In a satellite's antenna housing, a small extension spring keeps a tie line taut, and this part is the fixed point that the spring's end loop hangs on. Measured from the circuit board that closes the housing, the aluminium floor begins at 2.4 mm and has a reamed 2 mm hole through it to 6.4 mm; the loop, of 0.4 mm wire and 1.3 mm inside, pulls sideways with 8 N at 1.35 mm. The loop is hung on before the board is fitted and must not slip off afterwards, through launch and years in vacuum, and nothing may press on the board. Forty a year are needed.

A stepped pin, turned from 303 stainless and pressed in, needs no thread or glue in a 4 mm floor.

The shank is 2.02 mm across, so it grips the 2 mm hole with 0.02 mm of interference over nearly all of the floor's 4 mm. A 0.15 mm chamfer starts it straight.

The stub is 1.2 mm across, the most that slips easily into a 1.3 mm loop. The spring pulls 1.05 mm from the floor, so the bending moment is 8 × 1.05 = 8.4 N mm, and the stress is 8.4 / 0.17 = 50 MPa. That is well within 303.

The stub ends 0.2 mm short of the board. It cannot press on the board, and the 0.4 mm wire cannot pass through the gap, so the board itself shuts the loop in. The pin needs no head or groove, and the loop simply drops on during assembly.

CAD program (FreeCAD, mm):

```python
"""Anchor pin. Its stub takes the spring's loop, which the board then shuts in."""

import FreeCAD as App
import Part
from FreeCAD import Vector

LOW_FOOT = 10
PIN_D, PIN_PRESS, PIN_END = 2, 0.02, 0.15  # reamed hole, interference and end chamfer of all pressed pins
HOUSING_Z = 3.6
SHELF_Z = 2.4
ANCHOR_D = 1.2
ANCHOR_GAP = 0.2
PIN_R = (PIN_D + PIN_PRESS) / 2
HOUSING_H = LOW_FOOT - HOUSING_Z
PRESSED_END = [(PIN_R, HOUSING_H - PIN_END), (PIN_R - PIN_END, HOUSING_H), (0, HOUSING_H)]
ANCHOR_END = [(0, ANCHOR_GAP), (ANCHOR_D / 2 - PIN_END, ANCHOR_GAP), (ANCHOR_D / 2, ANCHOR_GAP + PIN_END), (ANCHOR_D / 2, SHELF_Z), (PIN_R, SHELF_Z)]
profile = ANCHOR_END + PRESSED_END

points = [Vector(r, 0, z) for r, z in profile]
face = Part.Face(Part.makePolygon(points + points[:1]))
result = face.revolve(Vector(0, 0, 0), Vector(0, 0, 1), 360)
Part.show(result)
```
